- A cart carries a battery and an electrical cabinet between its two main girders, each on two of these supports.
- The girders' faces are 1,252 mm apart. Supports of one pair stand 240 mm apart.
- Holes, from the middle of the span: battery tray, M8 at ±515 mm; cabinet's rubber mounts, M8 studs at ±415 mm.
- A cable runs below at 555 mm from the middle, in a clip whose M6 screw sits 15 mm nearer the middle.
- Heaviest load: half of a 360 kg battery, spread over 1,070 mm.
- Battery and cabinet are lowered in from above and bolted from there; there is no reaching under for nuts.
- Needed: 120 a year.

The battery sets the section: 1.8 kN spread over 1,070 of the 1,252 mm gives 0.32 kN m even with free ends. A flat 60 x 20 mm bar has a modulus of 4 cm³, so it works at 80 MPa, and less with its ends welded. Lying flat, it costs only 20 mm of height under a tall battery.

It is laser cut from S235 plate. At 20 mm thick it takes full M8 threads, so tray bolts and mount studs screw in from above.

Both M8 pairs, at ±415 and ±515, are in every bar, and so are the M6 clip holes at ±540. The unused holes do no harm: welded ends draw the most bending to themselves, but beside the holes the bar works at about 50 MPa at most, with its ends free or welded. One part then serves battery and cabinet alike. The threads are cut after welding.

The part in FreeCAD (millimetres):

```python
"""Bearer."""

import FreeCAD as App
import Part
from FreeCAD import Vector

GAUGE = 1435
SIDE_PLAY = 9
RIM_W = 100
FLANGE_T = 25
WHEEL_X = (GAUGE - SIDE_PLAY) / 2 - FLANGE_T + RIM_W / 2
PLATE = 20
GIRDER_W = 224
INNER_X = WHEEL_X - GIRDER_W / 2
BEARER_W = 60
TRAY_BOLT = 515
MOUNT_X = 415
LANES = (520, 555, 590)  # cables run at these distances from the middle; the second one is clipped under this part
POWER_CLIP = (12, 15, 6.25, 288)


def pair(x, y=0):
    return [(-x, y), (x, y)]


BEARER_CLIP_TAPS = pair(LANES[1] - POWER_CLIP[1])

bearer = Part.makeBox(2 * INNER_X, BEARER_W, PLATE, Vector(-INNER_X, -BEARER_W / 2, 0))
holes = []
for x, y in pair(MOUNT_X) + pair(TRAY_BOLT):
    holes.append(Part.makeCylinder(4, PLATE, Vector(x, y, 0)))  # M8 for the cabinet's mounts, or for the battery tray
for x, y in BEARER_CLIP_TAPS:
    holes.append(Part.makeCylinder(3, PLATE, Vector(x, y, 0)))
bearer = bearer.cut(holes)

result = bearer
Part.show(result)
```
